Two upright hydraulic rams lift a forklift's mast, and each must be held near its top yet come out sideways for repair. The barrel is 60 in diameter. It lies half sunk in an open saddle of 62 bore at the end of a steel crossbar 80 high; the barrel's axis lies in the crossbar's end face. That face reaches 62 to each side of the axis and has two M10 threads, 22 deep, 50 to each side at mid-height. The piece wanted here closes the saddle. At full pressure the ram pushes 24 kN, and 2% of that, about 0.5 kN, is allowed for as side force. With two rams a truck, 120 are needed a year.

This is a bearing cap: half a bore, two ears and two screws. Take it off and the whole side of the saddle is open.

It is flame-cut from 80 mm S355 plate, so that one cut gives the outline and the half bore at the full height of the crossbar. The 62 mm bore leaves 1 mm round the barrel, enough for a flame-cut surface and for a ram that doesn't stand quite square. It steadies the barrel and doesn't clamp it.

The crown is 14 mm thick and the ears 22 mm. A side force of 0.5 kN puts only 0.25 kN on each M10 screw, so the cutting process and the screws set these sizes, and strength doesn't. The ears reach 62 mm from the axis, flush with the crossbar's face, and their 11 mm holes leave 6.5 mm of steel outside.

CAD program (FreeCAD, mm):

```python
"""Ram collar. A bolted cap that closes a saddle; with it off, the ram comes out sideways."""

import math

import FreeCAD as App
import Part
from FreeCAD import Vector

X = Vector(1, 0, 0)
SIDES = (-1, 1)
CLEAR = {3: 3.4, 4: 4.5, 5: 5.5, 6: 6.6, 8: 9, 10: 11, 12: 13.5, 16: 17.5, 20: 22}
TOP_TIE_ZS = (1920, 2000)
RAM_Y = 872
RAM_D = 60
COLLAR_D, COLLAR_BORE, COLLAR_HALF, COLLAR_EAR, COLLAR_SCREW = 90, RAM_D + 2, 62, 22, 50


def holes(shape, points, way, d, depth):
    return shape.cut([Part.makeCylinder(d / 2, depth, p, way) for p in points])


TOP_TIE_T = TOP_TIE_ZS[1] - TOP_TIE_ZS[0]
COLLAR_SCREWS = [(RAM_Y + s * COLLAR_SCREW, TOP_TIE_T / 2) for s in SIDES]

outer_r = COLLAR_D / 2
bore_r = COLLAR_BORE / 2
ear_y = math.sqrt(outer_r**2 - COLLAR_EAR**2)  # where the round meets the ears

lower_ear = Part.makePolygon([
    Vector(0, -bore_r, 0),
    Vector(0, -COLLAR_HALF, 0),
    Vector(COLLAR_EAR, -COLLAR_HALF, 0),
    Vector(COLLAR_EAR, -ear_y, 0),
])
outer_arc = Part.Arc(
    Vector(COLLAR_EAR, -ear_y, 0), Vector(outer_r, 0, 0), Vector(COLLAR_EAR, ear_y, 0)
).toShape()
upper_ear = Part.makePolygon([
    Vector(COLLAR_EAR, ear_y, 0),
    Vector(COLLAR_EAR, COLLAR_HALF, 0),
    Vector(0, COLLAR_HALF, 0),
    Vector(0, bore_r, 0),
])
bore_arc = Part.Arc(
    Vector(0, bore_r, 0), Vector(bore_r, 0, 0), Vector(0, -bore_r, 0)
).toShape()

profile = Part.Wire(lower_ear.Edges + [outer_arc] + upper_ear.Edges + [bore_arc])
collar = Part.Face(profile).extrude(Vector(0, 0, TOP_TIE_T))
collar = holes(collar, [Vector(0, y - RAM_Y, z) for y, z in COLLAR_SCREWS], X, CLEAR[10], COLLAR_EAR)

result = collar
Part.show(result)
```
